Under the slats of a laser cutting table, the frame's cross members lie in the path of the spent beam and of dripping slag. This part protects one stretch of a member's top and is thrown away when burnt.

- The member is 150 mm wide, with a flat top and corners rounded to 12 mm.
- Two upright ribs stand on it, with 608 mm between their faces; the part goes between them.
- At the ends of the table, a fixed tube runs along above the member, with its underside 40 mm over the member's top. The part must still come out, by lifting and then sliding off sideways.
- It must stay put when struck, yet be changed without tools.
- 600 a year, plus spares.

A loose cap does it: 3 mm S235, laser cut and folded twice into a shallow channel that sits over the member. It stays bare, since paint would only burn off.

The inside is 152 mm wide, 1 mm clear on each side of the member, so the legs keep it in place without screws. It is 604 mm long and leaves 2 mm at each rib for heat growth and spatter.

The legs hang 30 mm. Under the fixed tube there are 40 mm, less 3 mm for the sheet, so the cap can rise 37 mm. The legs clear the member's top with 7 mm to spare, and the cap slides out. Legs of 40 mm would be trapped there.

CAD program (CadQuery, mm):

```python
"""Heat shield."""

import cadquery as cq

THICK_SHEET = 3
CROSS_W = 150
RIB_X = (-992, -380, 380, 992)
RIB_GAP, SHIELD_LEG = 4, 30  # the shield ends this far from a rib's middle; a shield lifts out under the table's tubes

BEND_RADIUS = 1.5 * THICK_SHEET  # inside of the bend

ribs = RIB_X[2:]

half = CROSS_W / 2 + 4
length = ribs[1] - ribs[0] - 2 * RIB_GAP

inside = (
    cq.Workplane("XY", origin=(0, 0, -SHIELD_LEG))
    .box(length, 2 * (half - THICK_SHEET), SHIELD_LEG, centered=(True, True, False))
    .edges("|X and >Z")
    .fillet(BEND_RADIUS)
)

result = (
    cq.Workplane("XY", origin=(0, 0, -SHIELD_LEG))
    .box(length, 2 * half, SHIELD_LEG + THICK_SHEET, centered=(True, True, False))
    .edges("|X and >Z")
    .fillet(BEND_RADIUS + THICK_SHEET)
    .cut(inside)
)
```
